A relay board on a field robot is mounted on an upright metal plate. This part shields it from rain, flying golf balls and hands.

Datum: the plate's front face, at its foot, on the board's centreline.

- The board is 100 mm high and 70 mm wide, with its middle 160 mm up. Two cables enter through the plate at 55 mm up.
- Two posts, at 30 and 255 mm up, end 100 mm from the plate with M6 threads.
- A foam strip 3 mm thick and 10 mm wide lies on the plate. Its sides run from 39 to 49 mm off the centreline, and its top from 275 to 285 mm up. It should be pressed by about a third.
- A 20 mm stick-on cable clip needs a flat place on the left side, 160 mm up.
- The plate stands on a flat steel floor, level with the datum, which reaches under the whole cover.
- Condensation must drain.
- 30 a year; it is removed for service.

I make a folded box, open toward the plate and at the bottom. Rain meets a closed front, top and sides, and dew runs out below, through a gap of 2 mm over the floor that is too low for a finger.

The box is 92 mm wide and 280 mm high, so its edges land within the foam strip. It is 99.5 mm deep. Its front rests on the posts at 100 mm, and its edge then sinks 1 mm into the 3 mm foam. The posts stop the screws from crushing it further.

Sheet steel of 1.5 mm takes a ball's knock better than a plastic lid and gives the clip a flat side. The blank is laser-cut, its outline is broken by 0.3 mm, and it is folded. The two upper corners are welded shut, because water would enter there. Black powder coat protects it.

Two 6.6 mm holes take the M6 screws, so it comes off with one key.

The model, in OpenSCAD:

```openscad
// Relay cover, lying on its front. The origin is on the front's outer face, 142 mm up and 101.5 mm off the plate; x runs up the plate, and z back toward it.

$fn = 96;

EDGE_BREAK = 0.3;  // the chamfer on cut edges
COVER_T = 1.5;
RELAY_BOX = [101.5, 92, 280];
RELAY_POSTS = [30, 255];
RELAY_POST_HOLE = 6.6;
RELAY_GASKET_T = 3;
RELAY_SQUEEZE = 1;  // the cover's edge sinks a third into the foam
SIDES = [-1, 1];  // right, left
RELAY_COVER_MID = RELAY_BOX[2] / 2 + 2;

depth = RELAY_BOX[0] - RELAY_GASKET_T + RELAY_SQUEEZE;
eps = 0.01;

// Cross-section of a strip: thickness along x, width along y, cut edges chamfered.
module strip_section(width, thickness) {
    hull() {
        square([thickness, width - 2 * EDGE_BREAK], center = true);
        square([thickness - 2 * EDGE_BREAK, width], center = true);
    }
}

// A bent strip centred on y = 0, its outer faces on z = 0 and x = 0; the flat runs back toward -x.
module bent(run, width, thickness) {
    outer = 2 * thickness;

    translate([-run, 0, thickness / 2])
        rotate([0, 90, 0])
            linear_extrude(run - outer + eps)
                strip_section(width, thickness);

    translate([-outer, 0, outer])
        rotate([90, 0, 0])
            rotate([0, 0, -90])
                rotate_extrude(angle = 90)
                    translate([outer - thickness / 2, 0])
                        strip_section(width, thickness);

    translate([-thickness / 2, 0, outer - eps])
        linear_extrude(2 * thickness + eps)
            strip_section(width, thickness);
}

// An upright sheet centred on y = 0, its outer face on x = 0, chamfered all round.
module wall(width, bottom, top, thickness) {
    height = top - bottom;
    translate([-thickness / 2, 0, (bottom + top) / 2])
        hull() {
            cube([thickness, width - 2 * EDGE_BREAK, height - 2 * EDGE_BREAK], center = true);
            cube([thickness - 2 * EDGE_BREAK, width, height], center = true);
        }
}

// A folded tray on z = 0 with two sides and an end at +x; each corner has a relief, and a gap of 0.3 above it.
module tray(length, width, height, thickness) {
    corner = 3 * thickness;
    x0 = -length / 2;
    x1 = length / 2 - corner;
    wall_x1 = length / 2 - thickness;
    y1 = width / 2 - corner;
    ear1 = width / 2 - thickness - 0.3;

    for (s = SIDES) {
        translate([(x0 + x1) / 2, s * width / 2, 0])
            rotate([0, 0, 90 * s])
                bent(width / 2 + 1, x1 - x0, thickness);
        translate([(x0 + wall_x1) / 2, s * width / 2, 0])
            rotate([0, 0, 90 * s])
                wall(wall_x1 - x0, corner, height, thickness);
    }

    translate([length / 2, 0, 0]) {
        bent(corner + 1, 2 * y1, thickness);
        wall(2 * ear1, corner, height, thickness);
    }
}

// Small holes stay square, for clinch nuts and screws.
difference() {
    tray(RELAY_BOX[2], RELAY_BOX[1], depth, COVER_T);
    for (z = RELAY_POSTS)
        translate([z - RELAY_COVER_MID, 0, 0])
            cylinder(d = RELAY_POST_HOLE, h = 12, center = true);
}
```
